Air reaches a small acetal manifold on the wrist through one polyurethane hose, 4 mm outside and 2.5 mm inside. Design the fitting between them. It has to stay tight for the life of the glove, with no thread and no sealant.

Datum: the manifold's face. Into the block there is a plain 3 mm hole, 7 mm deep. A cross gallery of 2.5 mm diameter begins 5.75 mm below the face and must stay open. Outward, the hose runs straight on. It is tied down 17 mm from the face, so no tug reaches the fitting.

Pressure is 200 kPa, 220 kPa at most, rising and falling with every exercise stroke. All air for five actuators passes here in both directions. Each glove has two manifolds with one such fitting each, so 800 a year.

At 220 kPa the air pushes on the 3 mm hole with only 0.22 x 7.1 = 1.6 N, so a press fit is enough. The stem is turned and drilled from brass bar. Brass stays stiff at thin walls and does not creep away from the acetal round it.

The shank is 5.5 mm long and ends 0.25 mm short of the gallery. Under the collar a band of 3.05 mm seals in the hole. Further in stands a tooth of 3.1 mm with a relief of 2.85 mm behind it; the acetal closes into the relief and holds the stem. The shank's end is smaller than the hole, so it starts straight.

A 4 mm collar, 1 mm thick, sets the depth and stops the hose. The tail is 6 mm long with a bead of 2.9 mm, which stretches the hose by 16%. The 1.6 mm bore leaves 0.45 mm of wall at the tail's neck.

The model, in CadQuery:

```python
"""Supply stem."""

import cadquery as cq

BRANCH_BORE = 2
SUPPLY_BORE = 2.5
STEMS = {
    "Branch stem": dict(shank=2, shank_l=3.5, collar=3, tail=BRANCH_BORE, tail_l=5, bore=1.2),
    "Supply stem": dict(shank=3, shank_l=5.5, collar=4, tail=SUPPLY_BORE, tail_l=6, bore=1.6),
}
COLLAR_L, BEAD, LEAD_IN = 1, 0.4, 0.15
PRESS, TOOTH, TOOTH_L, TOOTH_RELIEF = 0.05, 0.1, 1.1, 0.15  # on the diameter of a stem's shank, but TOOTH_L along it: the acetal closes behind its tooth


def barb(d, over, length):
    """(radius, distance from the shoulder) along a tail for a bore d: a neck, a bead of diameter over, and a lead-in."""
    return [(d / 2, 0), (d / 2, 0.4 * length), (over / 2, 0.55 * length), (over / 2, 0.65 * length), (d / 2 - LEAD_IN, length)]


def upward(profile, z0):
    return [(r, z0 + z) for r, z in profile]


def stem_profile(name):
    """A shank with a lead-in, a tooth and a tight band under the collar, then the tail for the hose."""
    s = STEMS[name]
    band, tooth, relief = (s["shank"] + PRESS) / 2, (s["shank"] + TOOTH) / 2, (s["shank"] - TOOTH_RELIEF) / 2
    back = TOOTH_L - s["shank_l"]
    shank = [(band - LEAD_IN, -s["shank_l"]), (tooth, back - 0.2), (tooth, back), (relief, back + 0.05), (relief, back + TOOTH_L), (band, back + TOOTH_L + 0.3), (band, 0)]
    return [*shank, (s["collar"] / 2, 0), (s["collar"] / 2, COLLAR_L), *upward(barb(s["tail"], s["tail"] + BEAD, s["tail_l"]), COLLAR_L)]


name = "Supply stem"
profile = stem_profile(name)
bore = STEMS[name]["bore"]

result = (
    cq.Workplane("XZ")
    .polyline([(bore / 2, profile[0][1]), *profile, (bore / 2, profile[-1][1])])
    .close()
    .revolve(360, (0, 0), (0, 1))
)
```
